A robot's brush roller is driven at one end, and the owner tilts it out by hand to clear hair. The coupling between gearbox and roller is wanted. Distances run along the roller axis from the gearbox plate toward the roller.

- Output shaft: a hexagon from 8.4 to 14.4 mm, 6.4 mm across flats at its root and tapering by 0.6 degrees a side to 6.27 at its end, with a central hole for a 3 mm thread-forming screw whose flat head is 6.2 across and 1 thick. The gearbox boss ends at 8.
- Roller socket: bore 17.2 mm, mouth at 9.8, floor at 19.8. Six ribs, each 20 degrees wide, stand inward to radius 6.2.
- The roller must tilt 9.5 degrees about a point 13 mm from the plate, then pull off without tools.
- Torque 0.07 N m, peak 0.16, at 1,200 rpm.
- Hair and fine grit get in.
- One per robot; 200,000 a year.

The coupling has to turn the roller and also let it tilt, so it is a crowned spline: six lugs whose tips lie on a sphere of 16.9 mm, centred on the tilting point. The sphere turns in the 17.2 mm bore at any angle.

Each lug is 26 degrees wide against ribs of 20, which leaves 7 degrees on each side, or 0.9 mm at mid-height. Tilting by 9.5 degrees moves the lug ends, up to 4.5 mm from the centre, sideways by about 0.75 mm, so they do not jam. The 10.4 mm core clears the ribs by 1 mm for the same reason.

Peak torque puts 0.16 / 0.0073 = 22 N on the lugs together. PA6-GF30 is chosen for the thin core. The corners of the hexagonal socket lie under the lugs, and between the lugs the wall is about 1.7 mm at its thinnest.

A 1.5 mm floor takes the screw, whose head sits flush in the end. The mould parts at the crown, so both halves draw without slides.

The model, in build123d:

```python
"""Roller driver. The roller axis is z; the gearbox plate is at z = 83, and the roller lies toward lower z, so a distance d from the plate is at z = 83 - d."""

from math import acos, cos, pi, radians, sin, tan
from build123d import *

DRAFT = 1
TALL_DRAFT = 0.6
HEX_TOP = -8.4
HEX_END = -14.4
HEX_FLATS = 6.4
GATE_MARK = 0.1
ROLLER_PLATE_X = 83
DRIVER_X, DRIVER_END, DRIVER_D, SPLINES = 70, 66, 16.9, 6  # a crowned spline
CLEAR_29 = 3.2


def polar(r, angle, about=(0, 0)):
    return about[0] + r * cos(radians(angle)), about[1] + r * sin(radians(angle))


def upward(face):
    return face if face.normal_at().Z > 0 else -face


def outline(*corners):
    """A polygon; a third number rounds that corner."""
    points, runs = [Vector(c[0], c[1]) for c in corners], []
    for k, (p, corner) in enumerate(zip(points, corners)):
        radius = corner[2] if len(corner) > 2 else 0
        if not radius:
            runs.append([p])
            continue
        a, b = (points[k - 1] - p).normalized(), (points[(k + 1) % len(points)] - p).normalized()
        half = acos(a.dot(b)) / 2
        runs.append([p + a * (radius / tan(half)), p + (a + b).normalized() * (radius / sin(half) - radius), p + b * (radius / tan(half))])
    edges = []
    for run, following in zip(runs, runs[1:] + runs[:1]):
        if len(run) == 3:
            edges.append(Edge.make_three_point_arc(*run))
        if (following[0] - run[-1]).length > 1e-6:
            edges.append(Edge.make_line(run[-1], following[0]))
    return upward(Face(Wire(edges)))


def disc(d, at=(0, 0)):
    return Face(Wire.make_circle(d / 2, Plane((at[0], at[1], 0))))


def hexagon(flats, at=(0, 0)):
    return outline(*(polar(flats / 2 / cos(pi / 6), 60 * k, at) for k in range(6)))


def band(r0, r1, a0, a1, about=(0, 0)):
    """A sector of a ring."""
    outer, inner = [polar(r1, a, about) for a in (a0, (a0 + a1) / 2, a1)], [polar(r0, a, about) for a in (a1, (a0 + a1) / 2, a0)]
    return upward(Face(Wire([Edge.make_three_point_arc(*outer), Edge.make_line(outer[2], inner[0]), Edge.make_three_point_arc(*inner), Edge.make_line(inner[2], outer[0])])))


def prism(face, z0, z1, draft=DRAFT, on=Plane.XY):
    """An extrusion that has the outline's size at z0 and narrows toward z1."""
    solid = Solid.extrude(Pos(0, 0, z0) * face, (0, 0, z1 - z0))
    if draft:
        sides = [f for f in solid.faces() if abs(f.normal_at().Z) < 0.5]
        solid = solid.draft(sides, Plane((0, 0, z0), z_dir=(0, 0, 1 if z1 > z0 else -1)), draft)
    return solid if on is Plane.XY else on.location * solid


def listed(faces):
    return faces if isinstance(faces, list) else [faces]


def pad(faces, z0, z1, draft=DRAFT, on=Plane.XY):
    add([prism(f, z0, z1, draft, on) for f in listed(faces)])


def pocket(faces, z0, z1, draft=DRAFT, on=Plane.XY):
    add([prism(f, z0, z1, draft, on) for f in listed(faces)], mode=Mode.SUBTRACT)


def pierce(faces, z0, z1, on=Plane.XY):
    pocket(faces, z0, z1, 0, on)


WAFER_HEAD = 1

top, seat = ROLLER_PLATE_X + HEX_TOP - 0.1, ROLLER_PLATE_X + HEX_END - GATE_MARK
lugs = [band(4, DRIVER_D / 2 + 1, 360 / SPLINES * k - 13, 360 / SPLINES * k + 13) for k in range(SPLINES)]
crown = Pos(0, 0, DRIVER_X) * Solid.make_sphere(DRIVER_D / 2)
with BuildPart() as driver:
    for end in (top, DRIVER_END):
        pad(disc(10.4), DRIVER_X, end)
        add([prism(lug, DRIVER_X, end, TALL_DRAFT) & crown for lug in lugs])
    pocket(hexagon(HEX_FLATS + 0.08), top, seat, TALL_DRAFT)
    pierce(disc(6.6), DRIVER_END - 1, DRIVER_END + WAFER_HEAD)
    pierce(disc(CLEAR_29), DRIVER_END, top)

result = driver.part
```
